- Turns the ball nut that lifts a robot's tool shaft.
- Nut: neck Ø31.97 above a Ø46 shoulder, with six M3 threads, 8 mm deep, on a 38 mm circle. A fixed ring lies 1 mm below that shoulder.
- Belt: 5 mm pitch, round teeth, 9 mm wide, its middle 7 mm above the shoulder, on an upright axis. It is endless, and long enough to wander up or down.
- Motor: 18-tooth pulley, 0.64 N m continuous, three times that at peak, 6,700 rpm at most.
- The nut needs 3,450 rpm and 1.2 N m continuous.
- The shaft reverses with every pick; low inertia helps.
- 1,200 a year, in dry air.

The tooth count is settled first. 33 teeth give 0.64 × 33/18 = 1.17 N m, too little. 35 would ask 3,450 × 35/18 = 6,708 rpm of the motor, too much. 34 gives 1.21 N m at 6,517 rpm.

Aluminium keeps the inertia low. The pulley is turned from 6061 tube, the grooves are milled, and anodising protects them from the belt's wear.

The teeth are 53 mm across and 11 mm high, 1 mm more than the belt on each side. A 58 mm flange, 1.5 mm thick, is turned on below, where the belt would sink. The top stays plain, so that the endless belt can be laid on. A loose flange then closes it, held by the same six screws.

The bore fits the nut's neck and centres the pulley. Peak torque is only 3.6 N m, which six M3 hold by friction many times over.

CAD program (FreeCAD, mm):

```python
"""Screw pulley. z is the height above the robot's mounting face; the nut's shoulder, on which the pulley stands, is at z = 399."""

import math
import FreeCAD as App
import Part
from FreeCAD import Vector

EDGE = 0.5  # lead-in on turned edges
CLEAR = {3: 3.4, 4: 4.5, 5: 5.5, 6: 6.6, 8: 9}


def circle_of(diameter, count, start=0):
    return [(diameter / 2 * math.cos(a), diameter / 2 * math.sin(a)) for a in (math.radians(start + 360 * k / count) for k in range(count))]


def polar(radius, angle):
    return circle_of(2 * radius, 1, angle)[0]


BELT_PITCH = 5
BELT_LAND = 0.57
PULLEY_GROOVE = (2.2, 1.6, 6, 0.45)  # HTD 5M: depth, radius of the bottom, flare of each flank in degrees, radius of the tips
Z_BELT = {"second": 34, "width": 9, "z": 406}
PULLEY_FLANGE = 1.5


def pitch_radius(teeth):
    return teeth * BELT_PITCH / (2 * math.pi)


def tip_diameter(teeth):
    return round(2 * (pitch_radius(teeth) - BELT_LAND), 2)


def face_of(belt):
    return belt["z"] - belt["width"] / 2 - 1, belt["z"] + belt["width"] / 2 + 1


def flange_diameter(teeth):
    return 2 * round(tip_diameter(teeth) / 2 + 2.6)


def rim_of(belt):
    """The steps of a large pulley: the flange that carries its belt, and the teeth."""
    low, high = face_of(belt)
    return [(flange_diameter(belt["second"]), low - PULLEY_FLANGE, low), (tip_diameter(belt["second"]), low, high)]


def underside_of(belt):
    return rim_of(belt)[0][1]


SCREW_NUT = (46, 32)
SCREW_CIRCLE = 38
SCREW_PULLEY = (rim_of(Z_BELT), [(SCREW_NUT[1], underside_of(Z_BELT), face_of(Z_BELT)[1])])


def stepped(outside, bore):
    """Corners of a turned piece's half section, outside and bore, with a lead-in on every proud edge."""
    lines = []
    for steps, way, beyond in ((outside, 1, 0), (bore, -1, 999)):
        sizes, line = [beyond, *(d for d, _, _ in steps), beyond], []
        for k, (d, z0, z1) in enumerate(steps):
            for z, toward, other in ((z0, 1, sizes[k]), (z1, -1, sizes[k + 2])):
                edge = min(EDGE, (z1 - z0) / 4, way * (d - other) / 4)
                line += [(d / 2 - way * edge, z), (d / 2, z + toward * edge)][::toward] if edge > 0.2 else [(d / 2, z)]
        lines.append(line)
    return lines


def turned(steps):
    outside, bore = stepped(*steps)
    points = [Vector(x, 0, z) for x, z in outside + bore[::-1]]
    section = Part.Face(Part.makePolygon(points + points[:1]))
    return section.revolve(Vector(0, 0, 0), Vector(0, 0, 1), 360)


def groove_flank(teeth):
    """Half a pulley's groove about +x: its bottom, both ends of the flank, the middle of the rounded tip, and where the tip meets the rim."""
    deep, bottom, flare, tip = PULLEY_GROOVE
    rim, along, across = tip_diameter(teeth) / 2, Vector(*polar(1, flare)), Vector(*polar(1, flare + 90))
    centre = Vector(rim - deep + bottom, 0, 0)
    beside_flank = centre + across * (bottom + tip)
    tip_centre = beside_flank + along * (math.sqrt((rim - tip) ** 2 - beside_flank.dot(across) ** 2) - beside_flank.dot(along))
    outward = Vector(tip_centre).normalize()
    crown = tip_centre + (outward - across).normalize() * tip
    return centre - Vector(bottom, 0, 0), centre + across * bottom, tip_centre - across * tip, crown, outward * rim


def grooves(teeth, z, height):
    """The grooves of a pulley for round teeth; the first faces +x."""
    floor, *flank = groove_flank(teeth)
    low, high, crown, rim = flank
    low2, high2, crown2, rim2 = (Vector(p.x, -p.y, 0) for p in flank)
    edges = [
        Part.Arc(low2, floor, low).toShape(),
        Part.LineSegment(low, high).toShape(),
        Part.Arc(high, crown, rim).toShape(),
        *Part.makePolygon([rim, rim * 1.05, Vector(rim.x * 1.1, 0, 0), rim2 * 1.05, rim2]).Edges,
        Part.Arc(rim2, crown2, high2).toShape(),
        Part.LineSegment(high2, low2).toShape(),
    ]
    groove = Part.Face(Part.Wire(edges)).extrude(Vector(0, 0, height))
    groove.translate(Vector(0, 0, z))
    return [groove.rotated(Vector(0, 0, 0), Vector(0, 0, 1), 360 * k / teeth) for k in range(teeth)]


low, high = face_of(Z_BELT)
pulley = turned(SCREW_PULLEY)
pulley = pulley.cut(grooves(Z_BELT["second"], low, high - low))
pulley = pulley.cut([Part.makeCylinder(CLEAR[3] / 2, high, Vector(x, y, 0)) for x, y in circle_of(SCREW_CIRCLE, 6)])

result = pulley
Part.show(result)
```
